Background: a pool robot's debris basket is carried by its lid. The lid also closes the deck opening, so that the pump cannot draw unfiltered water past the basket. Datum: centre of the basket's rim, level with the deck.

- Basket: PP, 227 x 123 mm inside at the rim. Its end walls are 2.5 mm thick, lean in by 1° and have a window each, 19.4 mm wide, from 13.7 to 30.3 mm down.
- The lid locks into these windows, and opens by fingertip from outside.
- Deck opening: 234.4 x 130.4 mm. The lid rests on its edge.
- A grip strip, 132 x 16 x 3 mm with ribs 8 mm deep underneath, is held by 3.5 mm screws at ±58 mm on the long axis. Fingers must get under it.
- Headroom: 10 mm above the rim, grip included. Toward the long edges, from 34 mm off the long axis, it is only 3.6 mm, under the screws of the robot's latch and hinges. Toward the short edges, from 90 mm off the middle, the robot's lid slopes down to 5.5 mm above the rim.
- Lifting load: 40 N at the grip.
- Trapped air must escape, or the robot floats.
- Quantity: 30,000 a year.

With only 10 mm above the rim, the room for fingers has to go downward. A well of 100 x 70 mm, 26 mm deep, lies under the grip.

The plate is 240 x 136 x 2.5 mm and overlaps the deck by 2.8 mm all round. A 3 mm rim underneath centres it in the basket with 0.3 mm of play.

PP bends often without breaking, so the two snap hooks are moulded on. Each is 30 mm long and thins from 1.6 to 1 mm. Its 1.8 mm barb catches 14 mm down, and the part below is a tab for the fingertip behind the window.

The grip pulls in the middle while the load hangs at the ends, which would bow a flat plate and tilt the hooks. Three ribs run from the well to each hook, 24 mm high at the well. Eight 6 mm holes, one in each field between the ribs, let the air out, all but a thin layer. Their size is set by surface tension, which keeps a wet hole of 2 mm shut up to 4 x 0.072 / 0.002 = 144 Pa, or 15 mm of water. Less the plate's 2.5 mm, up to 12 mm of air could then stay under the lid: about 0.2 litres, which would lift by 2.2 N a robot that weighs only 3.7 N under water. A hole of 6 mm opens at 48 Pa, or 4.9 mm of water, which leaves at most 2.4 mm of air, or 0.4 N. Water that the pump draws in through the holes still goes through the basket.

The model, in CadQuery:

```python
"""Basket lid. Closes the basket, and lies on the deck all round it."""

import math
import cadquery as cq

SIDES = (1, -1)  # left, right; the nose points to -y


def tan(degrees):
    return math.tan(math.radians(degrees))


DRAFT = 0.6
PILOT = {2.9: 2.3, 3.5: 2.8, 4.2: 3.35}  # holes for thread-forming screws
BASKET_L = 232
BASKET_W = 128
BASKET_WALL = 2.5
HOOK_W, HOOK_ROOT, HOOK_CATCH, HOOK_L, HOOK_BARB = 18, 40, 14, 30, 1.8  # below its catch each hook is a tab, behind a window that takes a fingertip
LID_RIBS, LID_RIB_T, LID_RIB_H = [(-23, 9), (0, 4), (23, 9)], 1.9, 24  # y, and height at the end: ribs from the hand well to each hook, so that a full basket does not bow the lid
HAND_WELL, GRAB_X = (100, 70, 26), 58
AIR_HOLE, AIR_HOLES = 6, [(s * 85, y) for s in SIDES for y in (-45, -12, 12, 45)]  # one in each field between the lid's ribs, to let the air out; surface tension would keep smaller ones shut


def rod(point, length, d, draft=DRAFT):
    """A boss or core pin: d across at point, narrowing downwards."""
    cone = cq.Solid.makeCone(d / 2, d / 2 - length * tan(draft), length, cq.Vector(*point), cq.Vector(0, 0, -1))
    return cq.Workplane(obj=cone)


def pilot(point, length, screw, sizes=PILOT):
    """A deep cored hole for a thread-forming screw, with its size halfway along the thread."""
    return rod(point, length, sizes[screw] + 0.1, 0.55)


def rounded(w, l, r=0):
    sketch = cq.Sketch().rect(w, l)
    return sketch.vertices().fillet(r).reset() if r else sketch


def pad(point, depth, w, l, r=0, draft=DRAFT):
    """A rib, block or pocket: w (along x) by l at point, narrowing downwards."""
    return cq.Workplane("YX", origin=point).placeSketch(rounded(l, w, r)).extrude(depth, taper=draft)


def hand_well(more=0):
    return pad((0, 0, BASKET_WALL), HAND_WELL[2] + more, HAND_WELL[0] + 2 * more, HAND_WELL[1] + 2 * more, 10 + more, 2)


inner_l, inner_w = BASKET_L - 2 * BASKET_WALL - 0.6, BASKET_W - 2 * BASKET_WALL - 0.6
barb = ((-0.6, -HOOK_CATCH), (HOOK_BARB + 0.05, -HOOK_CATCH), (HOOK_BARB, -HOOK_CATCH - 1.5), (-0.6, 0.5 - HOOK_L))

lid = cq.Workplane("XY").placeSketch(rounded(BASKET_L + 8, BASKET_W + 8, 15)).extrude(BASKET_WALL)
lid = lid.union(pad((0, 0, 0), 3, inner_l, inner_w, 8.5, 0).cut(pad((0, 0, 0), 3, inner_l - 3.2, inner_w - 3.2, 7, 0)))

for s in SIDES:  # snap hooks, which a finger presses in through the basket's wall
    hook = (
        cq.Workplane("XY", origin=(s * (inner_l / 2 - 0.8), 0, -3))
        .rect(1.6, HOOK_ROOT)
        .workplane(offset=3 - HOOK_L)
        .center(-s * 0.05, 0)
        .rect(1, HOOK_W + 4)
        .loft(ruled=True)
    )
    catch = cq.Workplane("XZ").polyline([(s * (inner_l / 2 + x), z) for x, z in barb]).close().extrude(HOOK_W / 2, both=True)
    lid = lid.union(hook).union(catch)
    for y, end in LID_RIBS:
        corners = [(0, 0), (0, -LID_RIB_H), (HAND_WELL[0] / 2 + 2, -LID_RIB_H), (inner_l / 2 - 0.8, -end), (inner_l / 2 - 0.4, 0)]
        slope = cq.Workplane("XZ").polyline([(s * x, z) for x, z in corners]).close().extrude(BASKET_W, both=True)
        lid = lid.union(pad((0, y, 0), LID_RIB_H, inner_l, LID_RIB_T).intersect(slope))

lid = lid.union(hand_well(2.2))
for s in SIDES:
    lid = lid.union(rod((s * GRAB_X, 0, 0), 10.5, 7.4))

lid = lid.cut(hand_well())
for s in SIDES:
    lid = lid.cut(pilot((s * GRAB_X, 0, BASKET_WALL), 11, 3.5))
lid = lid.cut(cq.Workplane("XY").pushPoints(AIR_HOLES).circle(AIR_HOLE / 2).extrude(BASKET_WALL))

result = lid
```
